Light has to pass between two dies on a circuit board and two fibres that run parallel to it. Measured from the fibre ferrule's front face and up from the board, an 850 nm laser and a photodiode lie 2.8 mm in, at +0.875 and -0.875 mm, their tops 0.2 mm up; an amplifier die and gold wires reach to 5.2 mm in. The fibres lie 1.75 mm up at the same offsets. The ferrule is 6.4 x 2.5 mm, with two 0.7 mm guide pins 4.6 mm apart and 2 mm long. A spring clip, with forks 3.8 mm wide, comes from above and presses ferrule and part together with about 9 N. Its underside is 4.15 mm above the board. The plug's case reaches 70 °C, and 200,000 are made a year.

Lenses, mirror and ferrule seat must keep their places to one another, so one precision moulding holds them all. Clear PPSU stays stiff well above 70 °C. At an index of about 1.64 light reflects totally beyond 38 degrees, so a bare 45 degree face is the mirror and needs no coating.

A hyperbolic lens 0.4 mm above each die makes the laser's beam parallel, or focuses onto the photodiode. A second one, 0.6 mm from each fibre, does the same at the ferrule. The 1 : 1.5 ratio narrows the laser's cone to suit the fibre.

A cavity underneath covers dies and wires. The block is set on a 0.1 mm glue line, so it can be moved to the best coupling before the glue cures. One guide pin enters a 0.71 mm hole and the other a slot 0.95 mm long, which forgives errors in pitch. On the far end, a small barb keeps the clip down and a 3.6 mm key centres its fork.

The part in CadQuery (millimetres):

```python
"""Lens block. x runs from the ferrule's front face, and z from the block's underside, 0.1 above the board."""

from math import sqrt
import cadquery as cq

CARD_T = 1.0
CARD_Z = 2.25
CARD_TOP = CARD_Z + CARD_T
WALL = 1
AXIS_Z = 5
LENS_X, LENS_L, LENS_W, LENS_H, BARB_Z = 17.5, 6.5, 8, 3.15, 2.8
GLUE = 0.1  # the lens block is set on this glue line to the best coupling, then cured
DIE_X, DIE_H, FIBRE_Y = 20.3, 0.2, 0.875
INDEX, LENSLET_R, LENSLET_H = 1.64, 0.3, 0.15
DIE_FOCUS, FIBRE_FOCUS = 0.4, 0.6  # 1 : 1.5, so the laser's cone fits the fibre
LENS_ROOM = DIE_H - GLUE + DIE_FOCUS + LENSLET_H
MT_PIN = 0.7
MT_PITCH = 4.6
MT_PIN_L = 2
MT_BOOT_W = 3.6
SIDES = (1, -1)


def span(x0, x1, width, radius):
    """A rounded rectangle from x0 to x1, centred on y = 0."""
    return cq.Sketch().push([((x0 + x1) / 2, 0)]).rect(x1 - x0, width).reset().vertices().fillet(radius)


def lenslet(focus):
    """A hyperbolic lens with its apex at the origin: light from `focus` below goes on parallel."""
    radius, edge = focus * (INDEX - 1), LENSLET_R
    root = lambda r: sqrt(radius ** 2 + (INDEX ** 2 - 1) * r ** 2)
    face = [(r, r ** 2 / (radius + root(r))) for r in (edge * k / 8 for k in range(9))]
    return (
        cq.Workplane("XZ")
        .spline(face, tangents=[(1, 0), (root(edge), edge)])
        .lineTo(edge, LENSLET_H)
        .lineTo(0, LENSLET_H)
        .close()
        .revolve(360, (0, 0, 0), (0, 1, 0))
    )


mirror_x, axis = DIE_X - LENS_X, AXIS_Z - CARD_TOP - GLUE
lens = cq.Workplane().placeSketch(span(0, LENS_L, LENS_W, 0.3)).extrude(LENS_H)

for reach, width in ((0.3, LENS_W - 0.6), (0.7, MT_BOOT_W)):  # the barb that the clip snaps over, and the key in its fork
    lens = lens.union(
        cq.Workplane("XZ")
        .polyline([(LENS_L, BARB_Z - 2.5 * reach), (LENS_L + reach, BARB_Z), (LENS_L, LENS_H)])
        .close()
        .extrude(width / 2, both=True)
    )

lens = lens.cut(
    cq.Workplane()
    .placeSketch(span(WALL + 0.3, LENS_L - 0.8, LENS_W - 2 * WALL, 0.4))
    .extrude(LENS_ROOM, taper=3)
)

# the 45 degree mirror
low, high = -0.3, LENS_H - axis
lens = lens.cut(
    cq.Workplane("XZ")
    .polyline([
        (mirror_x - low, axis + low),
        (mirror_x + 1.1, axis + low),
        (mirror_x + 1.2, LENS_H),
        (mirror_x - high, LENS_H),
    ])
    .close()
    .extrude(FIBRE_Y + 0.6, both=True)
)
lens = lens.cut(
    cq.Workplane(origin=(0, 0, axis - 0.55))
    .box(FIBRE_FOCUS + LENSLET_H, 2 * FIBRE_Y + 1, 1.1, centered=(False, True, False))
)

for s in SIDES:
    lens = lens.union(lenslet(DIE_FOCUS).translate((mirror_x, s * FIBRE_Y, LENS_ROOM - LENSLET_H)))
    lens = lens.union(
        lenslet(FIBRE_FOCUS)
        .rotate((0, 0, 0), (0, 1, 0), 90)
        .translate((FIBRE_FOCUS, s * FIBRE_Y, axis))
    )

# a hole on the laser's side and a slot for the ferrule's guide pins, IEC 61754-5
lens = lens.cut(
    cq.Workplane("YZ")
    .pushPoints([(MT_PITCH / 2, axis)])
    .circle(MT_PIN / 2 + 0.005)
    .extrude(MT_PIN_L + 0.2)
)
lens = lens.cut(
    cq.Workplane("YZ")
    .pushPoints([(-MT_PITCH / 2, axis)])
    .slot2D(MT_PIN + 0.25, MT_PIN + 0.01)
    .extrude(MT_PIN_L + 0.2)
)

result = lens
```
